A small classroom robot carries its head on a single upright above its cross beam. Design that upright. Heights are from its foot; sideways positions are from its centreline.

1. It stands on a flat beam. Two M4 studs, 8 mm each side of the centreline, rise 6 mm into it.
2. At 64 mm it carries a bracket, held by two M4 screws at the same sideways positions, also reaching 6 mm in. A lip on the bracket hangs down 4.1 mm behind the screw line.
3. A push on the head bends it forward with 7.0 N m at the foot and 4.2 N m at the top.
4. Pupils bolt other pieces to it with M4 screws on an 8 mm grid.
5. Leads pass on both sides, so keep within 28 mm of width.
6. Indoor use, handled by children; 20,000 a year.

The bending and the threads at both ends settle this part. I saw it from a 6063-T6 extrusion, 8 × 24 mm, to 64 mm. Half the thickness is 4 mm, so the bracket's lip passes behind with 0.1 mm to spare.

Two 3.3 mm ports run the whole length, 8 mm each side of the middle. That is the M4 tapping size, so the ends need only a tap, run 7 mm deep. The first cross holes begin 5.9 mm from each end, which leaves thread for almost all of the 6 mm that the screws enter.

Four rows of 4.2 mm holes, 16 mm apart both ways, take the pupils' screws. The lowest row is the weak section: 6.6 N m on about 138 mm³ gives 48 MPa, well below the alloy's yield of about 170.

One face has a slot 3.2 mm wide and 5 mm deep, and each edge a shallow flute; both come with the extrusion.

The model, in build123d:

```python
"""Post, drawn lying down: its length runs along x from the foot at x = -32 to the top at x = 32, and its front faces +z."""

from functools import cache
from build123d import *

SIDES = (1, -1)
GRID = 8
STRIP = 3 * GRID
HOLE = 4.2
M4 = 4
PAIR = (-GRID, GRID)
BEAM_T = 8
POST_L = 64
BEAM_SLOT_W, BEAM_SLOT_DEPTH = 3.2, 5
BEAM_FLUTE_W, BEAM_FLUTE_DEPTH = 4, 0.5
BEAM_PORT, BEAM_THREAD = 3.3, 7  # M4 in the ends


def beam_section():
    """8 x 24, with a screw slot along the front, a flute in each side and two screw ports."""
    with BuildSketch() as section:
        RectangleRounded(STRIP, BEAM_T, 0.5)
        with Locations((0, BEAM_T / 2)):
            Rectangle(BEAM_SLOT_W, 2 * BEAM_SLOT_DEPTH, mode=Mode.SUBTRACT)
        with Locations(*[(s * STRIP / 2, 0) for s in SIDES]):
            Rectangle(2 * BEAM_FLUTE_DEPTH, BEAM_FLUTE_W, mode=Mode.SUBTRACT)
        with Locations(*[(y, 0) for y in PAIR]):
            Circle(BEAM_PORT / 2, mode=Mode.SUBTRACT)
    return section.sketch


def beam_holes(length):
    return [(x, y) for x in range(GRID - length // 2, length // 2, 2 * GRID) for y in PAIR]


def beam(length):
    with BuildPart() as bar:
        extrude(Plane.YZ * beam_section(), amount=length / 2, both=True)
        with Locations(*beam_holes(length)):
            Hole(HOLE / 2)
        for s in SIDES:
            with BuildSketch(Plane.YZ.offset(s * length / 2)):
                with Locations(*[(y, 0) for y in PAIR]):
                    Circle(M4 / 2)
            extrude(amount=-s * BEAM_THREAD, mode=Mode.SUBTRACT)
    return bar.part


@cache
def make_post():
    return beam(POST_L)


result = make_post()
```
